- Needed: 400,000 a year, four to each 22 g indoor quadcopter.
- Job: keep a propeller off flat walls. Beginners crash often, so the owner must fit and remove it by hand.
- Datum: motor axis, at the top face of the mounting tab; x points out along the arm, z up, mm.
- Tab: 1.8 thick, 5.2 wide, reaching x 7.8. Its slot is 3.4 wide and runs from the motor cup, radius 4.55, out to x 6.3. The space below the tab is open.
- Above the tab stands a round collar, radius 4.6 at z 0, narrowing to 4.44 at z 8.4.
- Propeller: radius 17.5, blades between z 9.4 and 12.
- Walls meet the aircraft at 45 degrees to x. In those two directions the guard may reach 30 from the axis.
- Worst knock: the whole aircraft dropped 1 m, 0.22 J.
- Mass: 0.35 g at most.

A wall arrives at 45 degrees to the arm, so the rim has to spread sideways. It is a 72 degree arc with its inner face at radius 24.1 mm. Towards the wall it reaches 25.2 mm, 7.7 mm beyond the blade tips.

Two struts carry it from a fork at the root and pass about 7 mm under the blades. They thin from 2.3 mm at the root to 1.15 mm at the rim, because bending is greatest at the root. One newton down on the rim gives about 17.5 N mm / 2.3 mm³ = 8 MPa there. Whether that survives the drop must be tested.

Injection-moulded nylon 6 is tough and fills these sections. The peg is split into two 1 mm legs whose barbs catch 0.3 mm under each side of the slot. The legs stand 2 mm below the tab, where fingers pinch them free. When the rim is pushed down, the peg's lower end bears on the cup. Nothing stands over the barbs, so the mould needs no side core.

The model, in OpenSCAD:

```openscad
// Guard.

$fn = 96;

SEAM = 15.5;  // height of the tab's top face, which is z 0 in the brief
DRAFT = 1.0;
POD_R = 4.6;
LEAD_IN = 0.3;
CUP_BORE_R = 3.55;
TAB_T = 1.8;
SLOT_W = 3.4;  // for the guard's peg; the cup's own wall is its inner face
SLOT_REACH = 6.3;
RIM_R = 24.1;  // the radius is that of its inner face
RIM_W = 2.2;
RIM_END_W = 1.5;
RIM_T = 1.3;
RIM_TOP = 26.4;
RIM_ARC = 72;
STRUT_ROOT_W = 2.8;
STRUT_END_W = 2.0;
STRUT_L = 21;
STRUT_FORK = 6.4;
STRUT_SPREAD = 24.5;
FORK_R = 0.5;
STRUT_ROOT_T = 2.3;  // at the root
STRUT_T = [1.7, 1.3, 1.15];  // at the start, knee and end of the arc
STRUT_TOP = 18.0;  // top face: level, then an arc up to the rim
STRUT_FLAT = 13;
STRUT_KNEE = [20, 20.4];
STRUT_END = 23.5;
FLARE_AT = 17;  // each strut spreads into the rim
FLARE_L = 1.3;
FLARE_W = 3.4;
ROOT_REACH = 7.5;
ROOT_PLAY = 0.1;
GUARD_EDGE = 0.3;
PEG_L = 3.8;
PEG_PLAY = 0.05;
PEG_TIP = 0.7;
LEG_T = 1.0;
BRIDGE_T = 0.7;
BARB = 0.3;
BARB_BACK = 15;
BARB_LAND = 0.2;

eps = 0.01;
tip = SEAM - PEG_L;

function lean(height, angle = DRAFT) = height * tan(angle);

function polar(r, angle) = r * [cos(angle), sin(angle)];

function arc(centre, r, from, to, steps = 16) =
    [for (i = [0:steps]) centre + polar(r, from + (to - from) * i / steps)];

// Centre of the circle through three points.
function arc_centre(a, b, c) =
    let (p = b - a, q = c - a, d = 2 * cross(p, q))
    a + [q.y * (p * p) - p.y * (q * q), p.x * (q * q) - q.x * (p * p)] / d;

function three_point_arc(p, steps = 32) =
    let (
        m = arc_centre(p[0], p[1], p[2]),
        from = atan2(p[0].y - m.y, p[0].x - m.x),
        to = atan2(p[2].y - m.y, p[2].x - m.x)
    )
    [p[0], for (i = [1:steps - 1]) m + polar(norm(p[0] - m), from + (to - from) * i / steps), p[2]];

// Where the line through p and q meets the x axis.
function crossing(p, q) = [p.x - p.y * (q.x - p.x) / (q.y - p.y), 0];

// Closes a half outline, which starts and ends on the x axis, with its mirror image.
function both_sides(half) =
    concat(half, [for (i = [len(half) - 2:-1:1]) [half[i].x, -half[i].y]]);

// A counterclockwise outline, moved inwards by d with sharp corners.
function inset(points, d) =
    let (n = len(points))
    [for (i = [0:n - 1])
        let (
            a = points[i] - points[(i + n - 1) % n],
            b = points[(i + 1) % n] - points[i],
            t = a / norm(a) + b / norm(b),
            m = [-t.y, t.x]
        )
        points[i] + m * 2 * d / (m * m)];

// A solid through insets of one outline; each level is [inset, z], from the bottom up.
module layered(outline, levels) {
    n = len(outline);
    top = n * (len(levels) - 1);
    polyhedron(
        points = [for (l = levels) each [for (p = inset(outline, l[0])) [p.x, p.y, l[1]]]],
        faces = concat(
            [[for (i = [0:n - 1]) i], [for (i = [n - 1:-1:0]) top + i]],
            [for (k = [0:n:top - n], i = [0:n - 1])
                let (j = (i + 1) % n)
                each [[k + i, k + n + i, k + n + j], [k + i, k + n + j, k + j]]]
        ),
        convexity = 6
    );
}

// (radius, z) of the start, knee and end of a strut's arc, each so deep under its top face.
function strut_line(depths) =
    let (
        start = [STRUT_FLAT, STRUT_TOP],
        centre = arc_centre(start, STRUT_KNEE, [STRUT_END, RIM_TOP]),
        radius = norm(start - centre),
        levels = [STRUT_TOP - depths[0], STRUT_KNEE[1], RIM_TOP]
    )
    [for (i = [0:2]) [centre.x + sqrt(pow(radius + depths[i], 2) - pow(levels[i] - centre.y, 2)), levels[i]]];

// What the guard leaves free for the collar and the cup, with a lead-in at the peg's tip.
module peg_seat() {
    rotate_extrude()
        polygon([
            [0, tip - eps], [POD_R + LEAD_IN, tip - eps], [POD_R + LEAD_IN, tip],
            [POD_R + 0.02, tip + LEAD_IN], [POD_R + ROOT_PLAY, STRUT_TOP],
            [POD_R + ROOT_PLAY, STRUT_TOP + eps], [0, STRUT_TOP + eps]
        ]);
}

// Parts the legs of the peg, and runs on under the fork, so that they hinge on a thin bridge.
module peg_slit() {
    top = STRUT_TOP - BRIDGE_T;
    bottom = tip - 1;
    half = SLOT_W / 2 - PEG_PLAY - LEG_T - lean(top - SEAM) / 2;
    length = STRUT_FLAT - 2;
    layered(
        [[0, -half], [length, -half], [length, half], [0, half]],
        [[-lean(top - bottom, 0.6), bottom], [0, top]]
    );
}

// (y, z) where a barb's back ends; the back lies on the lower edge of the slot.
barb_crest = [SLOT_W / 2 + BARB, SEAM - TAB_T - lean(BARB, BARB_BACK)];

// The bowl that both struts lie in.
module bowl() {
    above = three_point_arc(strut_line([0, 0, 0]));
    below = three_point_arc(strut_line(STRUT_T));
    inner = POD_R + ROOT_PLAY + 0.2;
    rotate([0, 0, -45])
        rotate_extrude(angle = 90, $fn = 360)
            polygon(concat(
                [[inner, STRUT_TOP], [inner, STRUT_TOP - STRUT_ROOT_T]],
                below,
                [for (i = [len(above) - 1:-1:0]) above[i]]
            ));
}

// The struts widen towards their root.
module fork() {
    edge = [
        [-1, STRUT_ROOT_W / 2],
        [FLARE_AT, STRUT_END_W / 2],
        [FLARE_AT + FLARE_L / 2, STRUT_END_W / 2 + 0.15],
        [FLARE_AT + FLARE_L, FLARE_W / 2],
        [STRUT_L, FLARE_W / 2]
    ];
    c = cos(STRUT_SPREAD);
    s = sin(STRUT_SPREAD);
    near = [for (p = edge) [STRUT_FORK + p.x * c + p.y * s, p.x * s - p.y * c]];
    far = [for (p = edge) [STRUT_FORK + p.x * c - p.y * s, p.x * s + p.y * c]];
    slope = atan2(near[1].y - near[0].y, near[1].x - near[0].x);
    crotch = crossing(near[0], near[1]) + [FORK_R / sin(slope), 0];
    half = concat(
        [crotch - [FORK_R, 0]],
        [for (i = [1:12]) crotch + polar(FORK_R, 180 - (90 - slope) * i / 12)],
        [for (i = [1:4]) near[i]],
        [for (i = [4:-1:0]) far[i]],
        [crossing(near[0], far[0])]
    );
    height = RIM_TOP + 1 - SEAM;
    layered(both_sides(half), [[0, SEAM], [lean(height, 0.6), SEAM + height]]);
}

module rim() {
    side = RIM_ARC / 2;
    r = RIM_END_W / 2 - 0.15;
    end = polar(RIM_R + RIM_END_W, side);
    middle = [RIM_R + RIM_W, 0];
    centre = arc_centre([end.x, -end.y], middle, end);
    outer_r = middle.x - centre.x;

    // centres of the two roundings at the end of the crescent
    along = polar(1, side);
    inwards = polar(r, side - 90);
    inner = along * sqrt(pow(RIM_R + r, 2) - r * r) + inwards;
    outer = along * (centre.x * cos(side) + sqrt(pow(outer_r - r, 2) - pow(r - centre.x * sin(side), 2))) + inwards;
    inner_a = atan2(inner.y, inner.x);
    outer_a = atan2(outer.y, outer.x - centre.x);

    steps = 60;
    crescent = both_sides(concat(
        [middle],
        [for (i = [1:steps - 1]) [centre.x, 0] + polar(outer_r, outer_a * i / steps)],
        arc(outer, r, outer_a, side + 90),
        arc(inner, r, side + 90, inner_a + 180),
        [for (i = [steps - 1:-1:0]) polar(RIM_R, inner_a * i / steps)]
    ));
    layered(crescent, concat(
        [for (a = [0:10:90]) [GUARD_EDGE * (1 - sin(a)), RIM_TOP - RIM_T + GUARD_EDGE * (1 - cos(a))]],
        [for (a = [90:-10:0]) [GUARD_EDGE * (1 - sin(a)), RIM_TOP - GUARD_EDGE * (1 - cos(a))]]
    ));
}

// The root stands on the tab, against the collar, and runs out into the peg.
module root() {
    half = SLOT_W / 2 - PEG_PLAY;
    back = SLOT_REACH - PEG_PLAY;
    edge = [
        [half - LEG_T + PEG_TIP, tip],
        [barb_crest.x, barb_crest.y - BARB_LAND],
        barb_crest,
        [half, SEAM - TAB_T + lean(PEG_PLAY, BARB_BACK)],
        [half - 0.05, STRUT_TOP]
    ];
    difference() {
        intersection() {
            rotate([90, 0, 90])
                linear_extrude(ROOT_REACH)
                    polygon(concat(edge, [for (i = [len(edge) - 1:-1:0]) [-edge[i].x, edge[i].y]]));
            rotate([90, 0, 0])
                linear_extrude(2 * SLOT_W, center = true)
                    polygon([
                        [CUP_BORE_R, tip], [POD_R + LEAD_IN + 0.5, tip],
                        [back, barb_crest.y - BARB_LAND], [back, SEAM],
                        [ROOT_REACH, SEAM], [ROOT_REACH, STRUT_TOP], [CUP_BORE_R, STRUT_TOP]
                    ]);
        }
        peg_seat();
    }
}

// Built about the motor's axis, pointing along x; heights here are 15.5 more than the brief's z.
module guard() {
    difference() {
        union() {
            intersection() {
                bowl();
                fork();
            }
            rim();
            root();
        }
        peg_slit();
    }
}

guard();
```
